- Heat-transfer plate of a water chiller's evaporator. Eighteen are stacked, and water and boiling refrigerant flow in alternate gaps.
- Datum: the plate's centre, u across and v along.
- Flat covers of 119 x 289, with corners of 22, close both ends of the stack. The front one has four ports of 20 at u ±36, v ±121.5. Water uses the two on one long side, refrigerant the two on the other.
- The stack has to pass 3.05 kW, from water that cools from 23.5 to 20 °C to refrigerant at 8 °C.
- The refrigerant side must bear 30 bar with no pressure in the water.
- Water or glycol mix on one face, in a circuit of copper and stainless steel; no aluminium or plain steel.
- One tool should make every plate.
- 27,000 a year.

At 27,000 a year a press tool pays, so the plates are stamped from 0.4 mm stainless steel 316, which suits both fluids and the brazing furnace. The first lies on the back cover and passes no heat; the other seventeen, of 119 x 289, are 0.585 m². At a mean difference of 13.7 K they need 3,050 / (0.585 × 13.7) = 381 W/m²K.

All plates are alike, and each is turned end for end on the last. Both ports on one long side are raised by 2.0, so they meet the next plate and shut that gap to one fluid. Turned round, the next plate shuts out the other.

Ridges 2.0 high, at 25° to each side, cross those of the neighbour and are brazed where they touch. They lie 12.7 apart, with crests 2.57 wide on flats of 3.2. At 30 bar those spots carry 3 × 12.7² / (2.57 × 3.2) = 59 MPa.

The rim is 7 high and flares by 9.6°. At that angle walls of 0.4 nest exactly at the 2.4 pitch, and overlap by 4.6 in height. The bend, 1.6 in outside radius, takes 1.3 of that, so the walls touch over 3.3 for a tight braze.

The part in CadQuery (millimetres):

```python
"""Channel plate. Each plate lies end for end on the last, so that its raised ports shut every second channel to one fluid."""

import math
from itertools import groupby
import cadquery as cq

EVAP_W = 119
EVAP_H = 289
EVAP_R = 22
PLATE_T = 0.4
PLATE_PITCH = 2.4
PLATE_RIM, PLATE_BEND, PORT_RING, PORT_LAND = 7, 1.2, 20.5, 17  # the last two are radii, of a raised port's foot and top
CHEVRONS, CHEVRON_PITCH, CHEVRON_ANGLE, CHEVRON_W, CHEVRON_FIRST, CHEVRON_SPAN, CHEVRON_END = 21, 14, 25, 9.5, -147.5, (5, 53), 138
PORT_U = 36
PORT_V = 121.5
PORT_D = 20
EVAP_PORTS = [(a * PORT_U, b * PORT_V) for a in (-1, 1) for b in (-1, 1)]


def in_field(spot):
    """Whether a ridge has room there, beside the rim and the ports; those on the -u side are raised."""
    u, v = abs(spot[0]), abs(spot[1])
    room = math.dist((u, v), (PORT_U, PORT_V)) - (PORT_RING if spot[0] < 0 else PORT_LAND)
    return room >= CHEVRON_SPAN[0] and v <= (CHEVRON_END if u < PORT_U else PORT_V)


def chevron_ridges(s):
    """Both ends of each ridge on one side. The ridges run on between the ports, so that no flat field is over 11 across."""
    rise, (inner, outer) = math.tan(math.radians(CHEVRON_ANGLE)), CHEVRON_SPAN
    lines = [[(s * u, CHEVRON_FIRST + k * CHEVRON_PITCH + u * rise) for u in range(inner, outer + 1)] for k in range(CHEVRONS)]
    runs = [list(run) for line in lines for has_room, run in groupby(line, in_field) if has_room]
    return [(run[0], run[-1]) for run in runs]


def plate_form(t):
    """All that lies over a plate's underside, or with t over its top: a dish, less the chevrons and raised ports."""
    flare = math.asin(PLATE_T / PLATE_PITCH)
    inset = t / math.cos(flare) - t * math.tan(flare)
    outline = cq.Sketch().rect(EVAP_W - 2 * inset, EVAP_H - 2 * inset).vertices().fillet(EVAP_R - inset)
    form = (
        cq.Workplane("XY", origin=(0, 0, t))
        .placeSketch(outline)
        .extrude(PLATE_RIM, taper=-math.degrees(flare))
        .edges("<Z")
        .fillet(PLATE_BEND + PLATE_T - t)
    )
    raised = cq.Workplane("XY", origin=(0, 0, t)).pushPoints(EVAP_PORTS[:2]).circle(PORT_RING)
    for s in (-1, 1):
        for start, end in chevron_ridges(s):
            raised = raised.pushPoints([((start[0] + end[0]) / 2, (start[1] + end[1]) / 2)])
            if start != end:
                raised = raised.slot2D(math.dist(start, end) + CHEVRON_W, CHEVRON_W, s * CHEVRON_ANGLE)
            else:
                raised = raised.circle(CHEVRON_W / 2)
    return form.cut(raised.extrude(PLATE_PITCH - PLATE_T, taper=60))


plate = (
    plate_form(0)
    .cut(plate_form(PLATE_T))
    .pushPoints(EVAP_PORTS)
    .circle(PORT_D / 2)
    .cutBlind(PLATE_PITCH)
)

result = plate
```
